The steering belt is tightened by pushing the servo's gearbox along its slots with an M6 jack screw. I need the piece that this screw threads into.

It goes under the wheel arm, whose flat underside is the datum. The screw lies level along the arm's centreline, 19 mm below that face, where it meets the gearbox's round body and can be reached through a slot in the bulkhead. Between the gearbox's pocket and the next pocket there is a solid land only 16.5 mm long in the screw's direction, across the full arm. Setting the belt takes up to 800 N along the screw. After that the gearbox's own screws hold. Spray is possible, and adjustment happens perhaps twice a year. Make 80 a year.

A plain block does this: 12 mm along the screw, to sit on the 16.5 mm land with room to spare, and 26 × 26 the other way. It is sawn from flat bar, drilled and tapped in a jig. 6061-T6 suits the spray, and a 12 mm length of M6 thread is ample for 800 N and rare use.

The jack's thread runs through it 19 mm below the top, which leaves 4 mm of metal under the hole.

The push tries to tip the block: 800 N × 19 mm is 15 N m, and its edge is only 6 mm from the fixing screws. Each of two M4 screws then carries about 1.3 kN, which they can bear. They pass up through 4.5 holes, 16 apart, straddling the jack screw with 2.75 mm of metal between the holes.

The part in OpenSCAD (millimetres):

```openscad
// Tension block. Its jack screw pushes the gearbox along the arm's slots.

$fn = 96;

CLEAR = 4.5;  // clearance hole for M4, ISO 273 medium
BLOCK = [12, 26, 26];
BLOCK_PITCH = 16;
JACK_DROP = 19;
JACK_D = 6;  // tapped M6
eps = 1;

difference() {
    translate([-BLOCK[0] / 2, -BLOCK[1] / 2, -BLOCK[2]])
        cube(BLOCK);

    // bolts
    for (side = [-1, 1])
        translate([0, side * BLOCK_PITCH / 2, -BLOCK[2] - eps])
            cylinder(d = CLEAR, h = BLOCK[2] + 2 * eps);

    // jack screw
    translate([0, 0, -JACK_DROP])
        rotate([0, 90, 0])
            cylinder(d = JACK_D, h = BLOCK[0] + 2 * eps, center = true);
}
```
